- A car wiper's link rod pivots on two of these, one on the crank and one on the lever.
- Datum: the face of the 5 mm steel plate it stands on, which has a plain 8 mm hole.
- The rod's plastic socket has a 14.08 mm spherical room, centred 12 mm above the plate. Its lip closes to 13.55 mm, then flares from 2.9 mm below the centre to 15.35 mm at its end, 4.5 mm below the centre.
- The rod tilts up to 15° in any direction.
- A rubber boot closes the joint at the plate. Its lip is 14.2 mm across when free and sits 0.7 to 1.7 mm above the plate.
- Load: 480 N sideways at the ball's centre with the blade jammed, and far less over 1.5 million wipes.
- Greased inside, spray outside.
- 400,000 a year.

The ball is 14 mm, which leaves 0.08 mm in the socket and has to spread the lip by 0.45 mm to snap in. Under it a 10 mm neck lets the socket tilt more than 20° before the lip touches.

A 16 mm collar, 2 mm high, spreads the load on the plate and stretches the boot's lip by 1.8 mm, so it seals. A cone joins collar and neck, with a 1.5 mm fillet at the top.

An 8 mm shank passes the plate and is riveted to an 11 mm head. There is no nut to work loose. The weakest section is the shank at the plate's face: 480 x 12 = 5,800 N mm, or 115 MPa.

Riveting asks for soft steel, so I choose C10C. Shank, collar and a blank for the ball are cold-headed, which suits the volume. Ball and neck are then turned, because the neck is an undercut for the heading die and the ball must run smoothly in plastic. It is zinc-plated.

CAD program (FreeCAD, mm):

```python
"""Ball pin."""

import FreeCAD as App
import Part
from FreeCAD import Vector

PLATE_T = 5
BALL_D, BALL_H, BALL_FLAT, BALL_SHANK = 14, 12, 6, 8
BALL_NECK, BALL_NECK_FILLET, BALL_COLLAR, BALL_COLLAR_H = 10, 1.5, 16, 2
RIVET_LAP, RIVET_H = 1.5, 1.5


def turned(profile):
    """The solid of revolution about z of corners (radius, height)."""
    points = [Vector(r, 0, z) for r, z in profile]
    face = Part.Face(Part.makePolygon(points + points[:1]))
    return face.revolve(Vector(0, 0, 0), Vector(0, 0, 1), 360)


def rivet_end(d, as_set):
    """The corners of a shank through a plate, with the head that is upset on it, or the length that this takes,
    and the radius of its end's edge."""
    head = d / 2 + RIVET_LAP
    if as_set:
        return [(0, -PLATE_T - RIVET_H), (head, -PLATE_T - RIVET_H), (head, -PLATE_T), (d / 2, -PLATE_T), (d / 2, 0)], 1
    end = -PLATE_T - 0.95 * RIVET_H * (2 * head / d) ** 2
    return [(0, end), (d / 2, end), (d / 2, 0)], 0.3


def circles_at(shape, z):
    """The circular edges of a shape that are centred at height z."""
    return [e for e in shape.Edges if isinstance(e.Curve, Part.Circle) and abs(e.Curve.Center.z - z) < 0.01]


as_set = True

collar, neck = BALL_COLLAR / 2, BALL_NECK / 2
neck_z = BALL_COLLAR_H + collar - neck
shank, end_fillet = rivet_end(BALL_SHANK, as_set)

ball_pin = turned([*shank, (collar, 0), (collar, BALL_COLLAR_H), (neck, neck_z), (neck, BALL_H), (0, BALL_H)])
ball_pin = ball_pin.makeFillet(end_fillet, circles_at(ball_pin, shank[0][1]))
ball_pin = ball_pin.makeFillet(BALL_NECK_FILLET, circles_at(ball_pin, neck_z))

ball = Part.makeSphere(BALL_D / 2, Vector(0, 0, BALL_H)).cut(
    Part.makeBox(2 * BALL_D, 2 * BALL_D, BALL_D, Vector(-BALL_D, -BALL_D, BALL_H + BALL_FLAT))
)

result = ball_pin.fuse(ball).removeSplitter()
Part.show(result)
```
